A crop-sprayer drone has a moulded tub for its electronics, closed by a removable canopy. This part seals the joint between them.

- The tub's outline has 16 corners, symmetrical about both axes. From the centre, one quarter is (144, 31), (116, 55), (98.85, 109.2), (45.15, 140.2) mm.
- The flat rim runs from 0.5 to 3.2 mm inside that outline. The canopy's ledge stops 1.35 mm above it, and a skirt hangs outside.
- At the tail a lens fills a 34 mm notch in the rim, its top 0.1 mm low.
- Six M3 screws in nylon-mounted inserts close the canopy, so the closing force must stay low.
- It meets spray, rotor downwash and hosing, but no standing pressure. The canopy comes off for service.
- 2,000 a year.

The joint keeps out splashes and holds no pressure, so softness matters most. I choose closed-cell foam, 2 mm thick. The 1.35 mm gap squeezes it by a third, and that leaves it ample height to fill the 0.1 mm step at the lens.

The ring is about 915 mm long and 2.3 mm wide, or 2,100 mm². At some 50 kPa for soft foam it pushes back with roughly 105 N, under 20 N a screw. Solid rubber squeezed as far would push many times harder and bow the canopy between its screws.

Its edges lie 0.7 and 3 mm inside the tub's outline. That leaves 0.2 mm of rim bare on either side, so the foam neither hangs into the tub nor catches on the skirt. But the ring is limp and the rim is flat: if it lay loose, a slip of more than 0.2 mm would put it over an edge, and the canopy could pinch it when it goes back on. So its sheet has a thin self-adhesive backing over the full 2.3 mm width, which sticks it to the tub's rim and the top of the lens. The backing, some 0.1 mm of acrylic adhesive, counts in the 2 mm, so the foam is still squeezed by a third. The ring's upper face is plain, so that it stays on the tub when the canopy comes off. It is one closed ring, cut from sheet on a steel-rule die, with no joint to leak.

The part in CadQuery (millimetres):

```python
"""Canopy gasket."""

from math import cos, pi, sin
import cadquery as cq

HUB_FACE, HUB_FACE_HALF, HUB_NOTCH = 144, 31, (116, 55)
GASKET_T = 2  # with the self-adhesive backing, on the tub's side at z = 0
GASKET_EDGES = (0.7, 3)


def inset(points, by):
    """An anticlockwise outline with each side moved inward."""
    moved = []
    for a, b, c in zip(points[-1:] + points[:-1], points, points[1:] + points[:1]):
        m, n = (cq.Vector(p[1] - q[1], q[0] - p[0]).normalized() for p, q in ((a, b), (b, c)))
        shift = (m + n) * (by / (1 + m.dot(n)))
        moved.append((b[0] + shift.x, b[1] + shift.y))
    return moved


def both_sides(half):
    return half + [(-x, y) for x, y in half[::-1]]


def hub_outline():
    corner = lambda t: (HUB_FACE * cos(pi / 3) - t * sin(pi / 3), HUB_FACE * sin(pi / 3) + t * cos(pi / 3))
    quarter = [(HUB_FACE, HUB_FACE_HALF), HUB_NOTCH, corner(-HUB_FACE_HALF), corner(HUB_FACE_HALF)]
    return both_sides([(x, -y) for x, y in quarter[::-1]] + quarter)


gasket = (
    cq.Workplane("XY")
    .polyline(inset(hub_outline(), GASKET_EDGES[0])).close()
    .polyline(inset(hub_outline(), GASKET_EDGES[1])).close()
    .extrude(GASKET_T)
)

result = gasket
```
